Landing loads of a survey drone must get from its rear leg bow, outside the pod, into two plywood walls inside. Design the block that does this. Datum: pod centre line and parting plane; y aft from 600 behind the nose tip, z up, mm.

The bow is a 26 wide aluminium strip, centred at y 155, with its top face at z -108 and two M5 screws at x ±15. The walls are 2 thick, with outer faces at x ±52 and feet at z -79. The 0.6 thick belly skin between them has its outside at about z -100 on the centre line and -92 at x 52; it can be opened as needed. A frame ends at y 130 and a bulkhead starts at y 188.

At touchdown each foot, at x ±175 and z -245, pushes up with 142 N and drags aft with 70 N. Spray reaches the underside. Volume is 150 a year.

The bow levers over the edges of whatever it is screwed to. With a block 104 mm wide those edges lie straight under the two walls, so the upward push goes directly into them. The screws hold the middle up: 142 N at 123 mm, over the 37 mm from edge to screw, gives 472 N each, and the stiffness of the strip between the screws raises that to about 580 N. Heat-set M5 inserts, 8 mm long, sit in 12 mm bosses for that. Drag also tips the bow on its 26 mm width: 70 N at 137 mm, over the 13 mm from screw to edge, is 738 N a screw. Even if the two added up in full, to about 1320 N, the PA12 round an insert would see 9 MPa in shear, which it bears.

Sintered PA12 suits the hollow shape. The floor is 2 mm thick and all four walls are 3, with a cross rib at each boss. A flange 6 mm wide follows the belly's curve and is glued inside it.

The long walls need their 3 mm against buckling. The screws bend the block with 580 N at 37 mm, which would press the free top edges of 1.5 mm walls with about 35 MPa, and those buckle at about 15. At 3 mm the stress is 20 MPa and the limit four times as high, about 60. Drag hardly adds to this bending: the bow already presses on each end of the block with 580 + 142 = 722 N, and 738 N there, moved 13 mm to the bow's edge, balances the drag, so the screws need only 738 - 142 = 596 N each.

Drag tries to rock the block. Two cheeks, 42 mm long, lap 15 mm up the walls' outer faces, so the glue works in shear, at about 3 MPa if they carry it alone. Their tops are bevelled to guide the walls in.

CAD program (build123d, mm):

```python
"""Rear leg block."""

import math
from bisect import bisect
from functools import cache
from build123d import *

NOSE_Y = -600
POD_Z = 245
BELLY_WALL = 0.6
BOND = 0.18
PLY = 2
LEAN = 0.035  # draft of the pod and boom shells at their parting
CUTTER_R = 2  # inside corners of routed openings
POD = ((NOSE_Y, 0, 0, 0, 2), (-590, 18, 14, 17, 2), (-555, 44, 32, 41, 2.1), (-485, 69, 50, 68, 2.4), (-380, 88, 67, 92, 2.7),
       (-260, 95, 79, 104, 3), (-120, 95, 84, 105, 3.2), (40, 94, 82, 105, 3.2), (145, 89, 74, 101, 3), (235, 68, 56, 77, 2.6),
       (300, 49, 41, 49, 2.2), (350, 30, 29, 30, 2))
WALL_X = 50
WALL_FOOT = -79
LEG_YS = (-222, 155)
LEG_TOP = 137
LEG_BOLT_X, LEG_BLOCK = 15, (2 * (WALL_X + PLY), 30)  # the bolts stand far inside the edges over which the bow flexes
CHEEK_T, CHEEK_LAP, CHEEK_LEAD = 2, 15, 1  # a leg block's cheeks are bonded to the outer faces of the side walls
FLANGE, FLANGE_DEPTH = 6, 1.9
INSERTS = {3: 5, 5: 8}  # length of a heat-set insert; its hole is 1 wider than its thread
UP = (Align.CENTER, Align.CENTER, Align.MIN)


def faired(rows, s):
    """The row at station s, on curves that pass through the given rows and never overshoot them."""
    steps = [b[0] - a[0] for a, b in zip(rows, rows[1:])]
    rates = [[(v - u) / h for u, v in zip(a, b)] for a, b, h in zip(rows, rows[1:], steps)]
    slopes = [rates[0], *([2 * p * q / (p + q) if p * q > 0 else 0 for p, q in zip(a, b)] for a, b in zip(rates, rates[1:])), rates[-1]]
    k = min(max(bisect([r[0] for r in rows], s) - 1, 0), len(steps) - 1)
    t, h = (s - rows[k][0]) / steps[k], steps[k]
    return [(1 + 2 * t) * (1 - t) ** 2 * a + t * (1 - t) ** 2 * h * p + t * t * (3 - 2 * t) * b + t * t * (t - 1) * h * q
            for a, b, p, q in zip(rows[k], rows[k + 1], slopes[k], slopes[k + 1])]


def spline(points, ways=None):
    """A curve through points at even steps, so that the sections of a loft match point for point."""
    return Edge.make_spline(points, ways, parameters=list(range(len(points))), scale=False)


def oval_point(row, turn):
    """Across and up on the section (y, half width, height, depth, fullness), turn degrees round from its right edge."""
    _, half, high, deep, full = row
    c, s = math.cos(math.radians(turn)), math.sin(math.radians(turn))
    r = (abs(c) ** full + abs(s) ** full) ** (-1 / full)
    return half * r * c * (1 - LEAN * r * abs(s)), (high if s > 0 else deep) * r * s


def hull_row(rows, y):
    """Section of a pod or boom at y. The rows are faired over the root of the distance from the tip, which rounds the nose."""
    tip = rows[0][0]
    return [y, *faired([(math.sqrt(r[0] - tip), *r[1:]) for r in rows], math.sqrt(max(y - tip, 0)))[1:]]


def hull_inset_row(rows, y, inset):
    """The section at y that lies inset inside the hull, its slope allowed for."""
    row, ahead, behind = (hull_row(rows, y + d) for d in (0, -0.01, 0.01))
    return [y, *(row[i] - inset * math.hypot(1, (behind[i] - ahead[i]) / 0.02) for i in (1, 2, 3)), row[4]]


def hull_wire(row):
    halves = []
    for start in (0, 180):
        points = [Vector(x, row[0], z) for x, z in (oval_point(row, start + 15 * k) for k in range(13))]
        lean, rise = LEAN * points[0].X * math.radians(15), points[6].Z * math.radians(15)
        halves.append(spline(points, [Vector(-lean, 0, rise), Vector(-lean, 0, -rise)]))
    return Wire(halves)


@cache
def hull(rows, inset=0.0, count=52):
    """A pod or boom along Y, parted at z = 0; with inset, the room inside it."""
    first, last = rows[0][0] + 0.4 + 1.3 * max(inset, 0), rows[-1][0] - max(inset, 0)
    stations = [first + (last - first) * math.sin(k / count * math.pi / 2) ** 2 for k in range(count + 1)]
    return Solid.make_loft([hull_wire(hull_inset_row(rows, y, inset)) for y in stations])


def across(y):
    """The sketch plane square to the flight path at y: X to port, Y up, facing the nose."""
    return Plane((0, y, 0), (1, 0, 0), (0, -1, 0))


def window(x0, x1, y0, y1, r=CUTTER_R):
    """A rectangle with round corners."""
    with BuildSketch() as sketch:
        with Locations(((x0 + x1) / 2, (y0 + y1) / 2)):
            RectangleRounded(abs(x1 - x0), abs(y1 - y0), r)
    return sketch.sketch


BELLY_LINING = BELLY_WALL + BOND


def centred(size, y, grow=0.0, r=6):
    """A window on the centre line."""
    return window(-size[0] / 2 - grow, size[0] / 2 + grow, y - size[1] / 2 - grow, y + size[1] / 2 + grow, r + grow)


def belly_flange(size, y):
    """A lip round a window of the belly, bonded to its inside."""
    with BuildPart() as lip:
        with BuildSketch(Plane.XY.offset(-50)):
            add(centred(size, y, FLANGE))
            add(centred(size, y, -0.6), mode=Mode.SUBTRACT)
        extrude(amount=-100)
        add(hull(POD, BELLY_LINING), mode=Mode.INTERSECT)
        add(hull(POD, FLANGE_DEPTH), mode=Mode.SUBTRACT)
    return lip.part


def leg_cheeks(y):
    """They stand on a leg block's flange, each with a ledge under its side wall and a lead-in for it"""
    inside, top, foot = WALL_X + PLY + BOND, WALL_FOOT + CHEEK_LAP, LEG_TOP - POD_Z
    with BuildPart() as cheeks:
        with BuildSketch(across(y)):
            Polygon((WALL_X, foot), (inside + CHEEK_T, foot), (inside + CHEEK_T, top), (inside + CHEEK_LEAD, top), (inside, top - 2 * CHEEK_LEAD),
                    (inside, WALL_FOOT), (WALL_X, WALL_FOOT), align=None)
        extrude(amount=LEG_BLOCK[1] / 2 + FLANGE, both=True)
        mirror(about=Plane.YZ)
        add(hull(POD, BELLY_LINING), mode=Mode.INTERSECT)
    return cheeks.part


y = LEG_YS[1]

foot = LEG_TOP - POD_Z
with BuildPart() as block:
    with BuildSketch(Plane.XY.offset(foot)):
        add(centred(LEG_BLOCK, y))
    extrude(amount=WALL_FOOT - foot)
    with BuildSketch(Plane.XY.offset(foot + 2)):
        add(centred(LEG_BLOCK, y, -3))  # thinner long walls would buckle along their free top edges
        with Locations((0, y)), GridLocations(2 * LEG_BOLT_X, 0, 2, 1):
            Rectangle(1.6, LEG_BLOCK[1], mode=Mode.SUBTRACT)
    extrude(amount=50, mode=Mode.SUBTRACT)
    add(belly_flange(LEG_BLOCK, y))
    add(leg_cheeks(y))
    with Locations((LEG_BOLT_X, y, foot), (-LEG_BOLT_X, y, foot)):
        Cylinder(5 + 1, INSERTS[5] + 2.5, align=UP)
        Cylinder((5 + 1) / 2, INSERTS[5] + 1, align=UP, mode=Mode.SUBTRACT)

result = block.part
```
